Wanted for a patrol robot's camera head: the front section that joins the tubular body to the faceplate and shades the faceplate's windows from rain, 60 a year. From the tilt axis, x forward, the body ends at x 142 mm with an outline 192 wide at 65 high and 218 at 128, its crown 196 high, M4 threads at (±88, 100) and (±50, 181), and 3 mm foam to be squeezed to 2; the faceplate, 3 thick and 0.4 kg with its windows and lamps, has its front at x 220, M3 countersunk screws at (±83, 77) and (±22, 198), and the same foam behind it. Cameras up to 170 high reach through to x 213 and their carrier, 132 wide with its underside at 73, to x 178, and a sunshade above leaves room up to 214 at x 144 and 219 at x 231.

The section grows towards the front and carries ledges on both ends, so it is sintered from PA12, filled and painted; 60 a year would not repay a mould.

The top rises from 210 to 215, some 4 mm under the sunshade. The front edge reaches 2 mm past the faceplate at the bottom and about 10 at the top, a brow that keeps drips off the windows.

At the back, a 4 mm flange lands on the body through four 2 mm pads, which set the foam's squeeze. Its screws are driven from the front through the open face, before the faceplate goes on. The flange is cut away in the middle for the cameras.

The faceplate rests on four pads of the same height, with blind holes for M3 inserts, so no screw opens a way in for water. Two low beads run along each cheek.

CAD program (CadQuery, mm):

```python
"""Hood."""

import math
import cadquery as cq

SHEET = 3.04
CLEAR = {2.5: 2.9, 3: 3.4, 4: 4.5, 5: 5.5, 6: 6.6, 8: 9}
FOAM_GAP = 2
HEAD_SEAL_W = 7
HEAD_Z, HEAD_FLOOR_Y, HEAD_Y, HEAD_WAIST, HEAD_TOP, HEAD_CROWN, HEAD_WALL = 65, 96, 109, 128, 196, 12, 3
HEAD_X = (-102, 142)
PORTS, PORT_D = [(88, 100), (50, 181)], 8    # y, z
HOOD_X, HOOD_TOP, HOOD_FRONT, HOOD_CHIN, HOOD_WALL, HOOD_FLANGE = HEAD_X[1] + FOAM_GAP, (210, 215), (222, 231), 7, 3.5, 4
HOOD_RIB_Z, HOOD_RIB_R, HOOD_RIB = (80, 102), 12, 1.8   # two beads along each of the hood's cheeks
FACE_X, FACE_LEDGE, FACE_SCREWS, FACE_PAD_D = 220, 9, [(83, 77), (22, 198)], 7
WINDOW_Z = 142
SHIELD_Y = 112
SHIELD_FLAT = 16
SHIELD_R = 14


def both_sides(half):
    """A whole outline from one half of it."""
    return list(half) + [(-y, *rest) for y, *rest in reversed(half)]


def across(x):
    """The workplane (y, z) at x."""
    return cq.Workplane("YZ", origin=(x, 0, 0))


def outline(x, corners):
    """A closed wire at x through corners (y, z, radius)."""
    spots, arcs = [cq.Vector(y, z) for y, z, _ in corners], []
    for k, (_, _, radius) in enumerate(corners):
        here = spots[k]
        a = (spots[k - 1] - here).normalized()
        b = (spots[(k + 1) % len(spots)] - here).normalized()
        half = math.acos(max(-1, min(1, a.dot(b)))) / 2
        reach = radius / math.tan(half)
        middle = here + (a + b).normalized() * (radius / math.sin(half) - radius)
        arcs.append([(p.x, p.y) for p in (here + a * reach, middle, here + b * reach)])
    wire = across(x).moveTo(*arcs[-1][2])
    for start, middle, end in arcs:
        wire = wire.lineTo(*start).threePointArc(middle, end)
    return wire.close()


def beside(corners, gap):
    """The corners of a line that runs gap inside the given one; radii shrink with it."""
    spots, out = [cq.Vector(y, z) for y, z, _ in corners], []
    for k, (y, z, radius) in enumerate(corners):
        a = (spots[k] - spots[k - 1]).normalized()
        b = (spots[(k + 1) % len(spots)] - spots[k]).normalized()
        shift = gap / (1 + a.dot(b))
        out.append((y - (a.y + b.y) * shift, z + (a.x + b.x) * shift, max(radius - gap, 1)))
    return out


def rods(d, spots, start, end):
    """Cylinders along x."""
    return across(start).pushPoints(spots).circle(d / 2).extrude(end - start)


SIDES = (1, -1)
PORT_HOLES = [(s * y, z) for y, z in PORTS for s in SIDES]
FACE_HOLES = [(s * y, z) for y, z in FACE_SCREWS for s in SIDES]


def head_corners(top=HEAD_TOP, chin=0):
    """The head's section (y, z, radius), anticlockwise."""
    half = [(HEAD_FLOOR_Y, HEAD_Z, 8), (HEAD_Y, HEAD_WAIST, 60), (HEAD_Y, top - HEAD_CROWN, SHIELD_R), (SHIELD_FLAT + 6, top, 80)]
    return ([(0, HEAD_Z - chin, 900)] if chin else []) + both_sides(half)


def face_corners(inset):
    return beside(head_corners(HOOD_TOP[0]), inset)


FACE_SEAT = FACE_X - SHEET - FOAM_GAP


def face_opening(x, depth):
    slots = [(y, z + math.copysign(5, z - WINDOW_Z)) for y, z in FACE_HOLES]
    return (
        outline(x, face_corners(FACE_LEDGE)).extrude(depth)
        .cut(across(x).pushPoints(slots).slot2D(10 + 2 * FACE_PAD_D, 2 * FACE_PAD_D, 90).extrude(depth))
    )


ledge = FACE_SEAT - 8
back = outline(HOOD_X, head_corners(HOOD_TOP[0], 0.5)).val()
front = outline(HOOD_FRONT[1], head_corners(HOOD_TOP[1], HOOD_CHIN)).val()
hood = cq.Workplane(obj=cq.Solid.makeLoft([back, front], True))

cheek = cq.Vector(HEAD_Y - HEAD_FLOOR_Y, HEAD_WAIST - HEAD_Z).normalized()
for z in HOOD_RIB_Z:
    bead = (
        HEAD_FLOOR_Y + cheek.x * (z - HEAD_Z) / cheek.y - cheek.y * (HOOD_RIB_R - HOOD_RIB),
        z + cheek.x * (HOOD_RIB_R - HOOD_RIB),
    )
    hood = hood.union(rods(2 * HOOD_RIB_R, both_sides([bead]), HOOD_X, HOOD_FRONT[1]))

brow = [(HOOD_FRONT[0], 0), (HOOD_FRONT[0], HEAD_Z), (HOOD_FRONT[1] - 2, HEAD_WAIST + 12), (HOOD_FRONT[1] - 0.5, HOOD_TOP[1] + 1), (HOOD_FRONT[1] + 5, HOOD_TOP[1] + 1), (HOOD_FRONT[1] + 5, 0)]
window = [(PORTS[0][0] - 8, HEAD_Z + HEAD_SEAL_W, 2), (PORTS[0][0] - 8, PORTS[1][1] - 7, 8)]
hood = (
    hood
    .cut(cq.Workplane("XZ").polyline(brow).close().extrude(SHIELD_Y, both=True))
    .cut(outline(FACE_SEAT, face_corners(HOOD_WALL)).extrude(30))
    .cut(face_opening(ledge, 8))
    .cut(outline(HOOD_X + HOOD_FLANGE, face_corners(HEAD_WALL - 0.2)).extrude(ledge - HOOD_X - HOOD_FLANGE))
    .cut(outline(HOOD_X, both_sides(window)).extrude(HOOD_FLANGE))
    # pads, the gasket's hard stops
    .union(rods(PORT_D, PORT_HOLES, HOOD_X - FOAM_GAP, HOOD_X))
    .cut(rods(CLEAR[4], PORT_HOLES, HOOD_X - FOAM_GAP, HOOD_X + HOOD_FLANGE))
    # pads with blind holes for M3 inserts
    .union(rods(FACE_PAD_D, FACE_HOLES, FACE_SEAT, FACE_SEAT + FOAM_GAP))
    .cut(rods(4, FACE_HOLES, FACE_SEAT + FOAM_GAP - 8, FACE_SEAT + FOAM_GAP))
)

result = hood
```
